The motor shaft of a reducer may sit 0.1 mm off the gear's axis. This part passes its torque to the cam and lets the cam centre itself. The hub's collar face is z = 0 and the cam's face is z = 2.5.

- Hub: 21 mm collar below z = 0, with a ground slot 4.00 mm wide right across it along Y, at least 2.5 mm deep. The hub's 16 mm barrel passes through the part.
- Cam: ground pockets 4.00 mm wide along X, 23.4 mm from end to end and 2.2 mm deep.
- Radial freedom: 0.2 mm.
- Torque: 0.83 N m at worst, reversing, at up to 7,500 rpm. It slides back and forth once each turn, in grease.
- Turning play: no more than 12 arc minutes at each neighbour.
- A 33.9 mm bore surrounds it.
- Quantity: 4,000 a year.

Two sliding directions at right angles make this an Oldham disc: two lugs along Y below, two along X above. The 16.4 mm bore gives the 0.2 mm of freedom round the barrel.

The lugs reach from the bore out to 21 mm. At a mean radius of 9.35 mm, 0.83 N m puts 44 N on each, about 10 MPa over its flank. That is light, but it slides every turn, so I use hardened 42CrMo4.

Play matters more than strength. The lugs are 3.982 mm wide in 4.00 mm slots. The 0.018 mm gives 6 arc minutes, and about 11 with all flanks at the end of their 0.004 mm bands. Grinding after hardening holds that. At the tight end of the same bands, lugs 3.985 mm wide would come out 0.001 mm wider than their slots and jam. The 3.982 mm leaves 0.002 mm at the tightest and 0.034 mm at the loosest, which is 11 arc minutes of the 12 allowed.

The lugs are 2 mm high and don't bottom in the 2.2 mm pockets. The blank is turned with a ring on each side, and milling leaves the lugs standing. The disc is 23 mm across.

The model, in build123d:

```python
"""Oldham disc. Lugs along Y below, for the hub, and along X above, for the cam."""

from math import hypot
from build123d import *

SMALL_EDGE = 0.2
FLOAT = 0.2  # radial freedom of cam and disc on the hub
DISC_D, DISC_T, LUG_D, LUG_H, SLOT_W = 23, 2.5, 21, 2, 4
LUG_PLAY = 0.018  # the lugs still slide with every flank 0.004 to the tight side
LUG_W = SLOT_W - LUG_PLAY
HUB_D = 16
FLOAT_BORE = HUB_D + 2 * FLOAT


def chamfered(corners):
    """(diameter, z) points of a turned outline; a third number chamfers that corner."""
    points = []
    for k, (d, z, *size) in enumerate(corners):
        if not size:
            points.append((d, z))
            continue
        for d2, z2, *_ in (corners[k - 1], corners[(k + 1) % len(corners)]):
            share = size[0] / hypot((d2 - d) / 2, z2 - z)
            points.append((d + (d2 - d) * share, z + (z2 - z) * share))
    return points


def half_section(*corners, rounds=()):
    """Half the section of a turned piece, on XZ; rounds are (diameter, z, radius) of filleted corners."""
    with BuildSketch(Plane.XZ) as section:
        with BuildLine():
            Polyline([(d / 2, z) for d, z in chamfered(corners)], close=True)
        make_face()
        for d, z, radius in rounds:
            fillet(section.vertices().sort_by_distance((d / 2, z, 0))[0], radius)
    return section.sketch


with BuildPart() as disc:
    revolve(half_section((FLOAT_BORE, 0), (DISC_D, 0, SMALL_EDGE), (DISC_D, DISC_T, SMALL_EDGE), (FLOAT_BORE, DISC_T)), Axis.Z)
    for z, turn in ((-LUG_H, 90), (DISC_T, 0)):
        with BuildSketch(Plane.XY.offset(z)):
            Circle(LUG_D / 2)
            Circle(FLOAT_BORE / 2, mode=Mode.SUBTRACT)
            Rectangle(DISC_D, LUG_W, rotation=turn, mode=Mode.INTERSECT)
        extrude(amount=LUG_H)

result = disc.part
```
